The pivot nut of a pair of pruning shears sets the play between the jaws. Once set, it must not creep, however often the tool is worked. This part holds it.

- The nut is a hexagon, 13 mm across flats, centred on the pivot. It may stop at any angle.
- An M4 × 6 pan-head screw, head 8 mm across, fits a tapped hole 12 mm from the pivot. The tapped steel is 4.76 mm thick, and nut and plate both rest on it.
- Two 5 mm dowels are pressed flush into the same face, 9.7 mm from the pivot on opposite sides. They should not be able to work out.
- Behind the screw, a handle wall stands 18 mm from the pivot.
- Users take the part off with a screwdriver to reset the nut, outdoors and with dirty hands.
- 100,000 a year.

A flat part that only holds a nut still can be pierced and blanked from DC01 strip, then tumbled and zinc plated. At 1.21 mm thick it lets the M4 × 6 screw use the full depth of its thread.

The hole has twelve points, made by two hexagons 13.3 mm across flats, so the plate drops over the nut every 30°. The tail has a curved slot, 4.3 mm wide, that allows 7.5° of swing each way. The nut then never needs more than another 7.5° to line up, which is 0.02 mm on a 1 mm pitch.

The ring's outer radius is 9.5 mm. That leaves about 1.8 mm of steel outside the points, one and a half thicknesses for the die, and covers part of each dowel's end. The tail is 8 mm wide, like the screw head, and ends 16 mm from the pivot, clear of the handle.

The part in CadQuery (millimetres):

```python
"""Locking plate."""

import math
import cadquery as cq


def polar(r, angle, at=(0, 0)):
    return at[0] + r * math.cos(math.radians(angle)), at[1] + r * math.sin(math.radians(angle))


PLATE_T = 1.21
NUT_AF, NUT_TURN = 13, 46
RING_R, RING_PLAY, TAIL_W, WAIST_R = 9.5, 0.3, 8, 10
SCREW_R = 12
SCREW_ANGLE = 236
SLOT_W, SLOT_SWING = 4.3, 7.5                # under the screw's head


def slot_arc(width):
    start, end = SCREW_ANGLE - SLOT_SWING, SCREW_ANGLE + SLOT_SWING
    inner, outer = SCREW_R - width / 2, SCREW_R + width / 2
    return (
        cq.Workplane("XY")
        .moveTo(*polar(inner, start))
        .threePointArc(polar(inner, SCREW_ANGLE), polar(inner, end))
        .threePointArc(polar(width / 2, end + 90, polar(SCREW_R, end)), polar(outer, end))
        .threePointArc(polar(outer, SCREW_ANGLE), polar(outer, start))
        .threePointArc(polar(width / 2, start - 90, polar(SCREW_R, start)), polar(inner, start))
        .close()
        .extrude(PLATE_T)
    )


def hexagon(turn):
    return (
        cq.Workplane("XY")
        .polygon(6, NUT_AF + RING_PLAY, circumscribed=True)
        .extrude(PLATE_T)
        .rotate((0, 0, 0), (0, 0, 1), turn)
    )


plate = cq.Workplane("XY").circle(RING_R).extrude(PLATE_T).union(slot_arc(TAIL_W))
for side in (1, -1):
    x, y = polar(RING_R, SCREW_ANGLE + side * 25)
    plate = plate.edges(cq.selectors.NearestToPointSelector((x, y, PLATE_T / 2))).fillet(WAIST_R)
plate = plate.cut(slot_arc(SLOT_W))

# twelve points for a 13 mm hexagon (ISO 272)
nut = hexagon(NUT_TURN).union(hexagon(NUT_TURN + 30)).edges("|Z").fillet(0.6)

result = plate.cut(nut)
```
